The drone stands on two skids, each a plain tube of 10 mm outside diameter with open ends. Design the foot for the ends of these tubes.

It has to grip. The legs splay outward, and friction above 0.44 keeps them from spreading. It also has to lift the skid: a joint of 15.2 mm diameter sits on the tube halfway along and must not touch the floor. A hard landing may put 35 N on one foot.

The tube's end isn't drilled or threaded. The foot should stay on when the drone is dragged over grass, yet come off by hand when the owner changes a skid. It should keep dirt out of the tube, and stand sun and rain. We need 8,000 a year.

Grip, cushioning and a hold on a plain tube all point to rubber. EPDM stands sun and rain, and most dry floors give it well over 0.44 of friction; wet ones need a test. It is pressed in a two-part mould round a core.

The bore is 9.5 mm for the 10 mm tube, so the stretched rubber holds itself on over 18 mm of length and needs no glue. The end is closed by 4.5 mm of rubber, which keeps dirt out and takes end knocks.

The middle rib is the largest at 18.5 mm and is the one that stands on the floor. It puts the skid's axis 9.25 mm up, so the 15.2 mm joint clears the floor by 1.65 mm. Ribs of 15.5 mm at both ends and 13 mm necks between them save rubber and give the fingers a hold. The ribs' edges are rounded to 1.1 mm.

CAD program (OpenSCAD, mm):

```openscad
// Foot.

$fn = 96;

ROD_D = 10;
FOOT_D = 18.5;
FOOT_RIB_D = 15.5;
FOOT_NECK_D = 13;
FOOT_L = 22.5;
FOOT_FLOOR = 4.5;
FOOT_RIBS = [[0, 4.5, FOOT_RIB_D], [7.5, 14.5, FOOT_D], [17, FOOT_L, FOOT_RIB_D]];  // start, end, diameter
FOOT_BORE = ROD_D - 0.5;
FILLET_R = 1.1;
eps = 0.01;

module rounded_rect(size, r) {
    translate([r, r])
        offset(r = r)
            square([size[0] - 2 * r, size[1] - 2 * r]);
}

module profile() {
    // The neck covers the ribs' rounded inner corners.
    square([FOOT_NECK_D / 2, FOOT_L]);
    for (rib = FOOT_RIBS)
        translate([0, rib[0]])
            rounded_rect([rib[2] / 2, rib[1] - rib[0]], FILLET_R);
}

module foot() {
    difference() {
        rotate_extrude()
            profile();
        translate([0, 0, -eps])
            cylinder(d = FOOT_BORE, h = FOOT_L - FOOT_FLOOR + eps);
    }
}

foot();
```
